Where the piston shaft leaves an air cylinder, a gland must guide it and keep 6 bar in. The shaft is ground steel, 11.96 mm across, and strokes 42 mm for every wafer, day and night.

Take the shoulder in the body as datum. Towards the cylinder there is an 18 mm bore, narrowed to 17.5 mm over the last 1 mm. A lock pin crosses the shaft, its near side 17 mm in front of the shoulder, so stay clear of it. Behind the shoulder a 16.5 mm hole passes through 3 mm of wall into an open bay. Spanner flats on the shaft begin 8.5 mm behind the shoulder and must stay free.

Seals are O-rings: 11.8 × 1.8 mm on the shaft, 15.5 × 1.5 mm in the bore. The gland goes in from the cylinder side and must be removable for new seals. Greased, 5 to 60 °C. One per valve, 400 a year.

Air pressure can do most of the holding. The gland enters from the cylinder side and rests on the shoulder, and 6 bar on its ring area, 0.6 × 141 mm², presses it there with 85 N. A circlip on the 16 mm nose, behind the wall, only stops it sliding back. The lock pin stands only 4 mm in front of the gland, so pin and shaft come out first; then, with the clip off, it pushes out.

It is turned from phosphor bronze, a good partner for a greased steel shaft. The reamed 12 mm bore is 19.5 mm long and ends 2 mm before the spanner flats.

The moving O-ring sits in a 15.1 mm inner groove, squeezed about 13% to keep friction low. The fixed one sits in a 15.6 mm outer groove with 20%. The two grooves lie 2.5 mm apart along the axis; one above the other, they would leave a wall of only 0.25 mm.

The outside is 17.96 mm but drops to 17.4 mm for the last 2 mm, to clear the narrowed end of the bore.

The model, in FreeCAD:

```python
"""Gland. z = 0 is its end towards the cylinder, and the body's shoulder is at z = 13.

GLAND_X and WINDOW_X0 place that end and the open bay, both counted from the body's front face.
"""

import FreeCAD as App
import Part
from FreeCAD import Vector

PLAY = 0.04
RING_W = 2
WINDOW_X0 = 118
GLAND_D = 18
GLAND_X = 102
GLAND_L = 13
GLAND_NOSE_D = 16
GLAND_NOSE_L = 6.5
GLAND_GROOVE_D, GLAND_GROOVE_Z, SHAFT_SEAL_D, SHAFT_SEAL_Z, SHAFT_SEAL_W = 15.6, 2.5, 15.1, 7, 2.65
GLAND_CLIP_D, GLAND_CLIP_W, GLAND_CLIP_X = 15.2, 1.1, WINDOW_X0 + 0.2
GLAND_CORE, RUN_OUT = 17.5, 1  # the seat's reamer stops short of the shoulder
SHAFT_D = 12


def groove(d, z, width):
    ring = Part.makeCylinder(d, width, Vector(0, 0, z))
    return ring.cut(Part.makeCylinder(d / 2, width, Vector(0, 0, z)))


gland = Part.makeCylinder((GLAND_D - PLAY) / 2, GLAND_L - 2 * RUN_OUT)
gland = gland.fuse(Part.makeCylinder(GLAND_CORE / 2 - PLAY, GLAND_L))
gland = gland.fuse(Part.makeCylinder(GLAND_NOSE_D / 2, GLAND_L + GLAND_NOSE_L))
gland = gland.removeSplitter()
gland = gland.cut(groove(GLAND_GROOVE_D, GLAND_GROOVE_Z, RING_W))
gland = gland.cut(groove(GLAND_CLIP_D, GLAND_CLIP_X - GLAND_X, GLAND_CLIP_W))
gland = gland.cut(Part.makeCylinder(SHAFT_D / 2, GLAND_L + GLAND_NOSE_L + 2, Vector(0, 0, -1)))
gland = gland.cut(Part.makeCylinder(SHAFT_SEAL_D / 2, SHAFT_SEAL_W, Vector(0, 0, SHAFT_SEAL_Z)))

result = gland.removeSplitter()
Part.show(result)
```
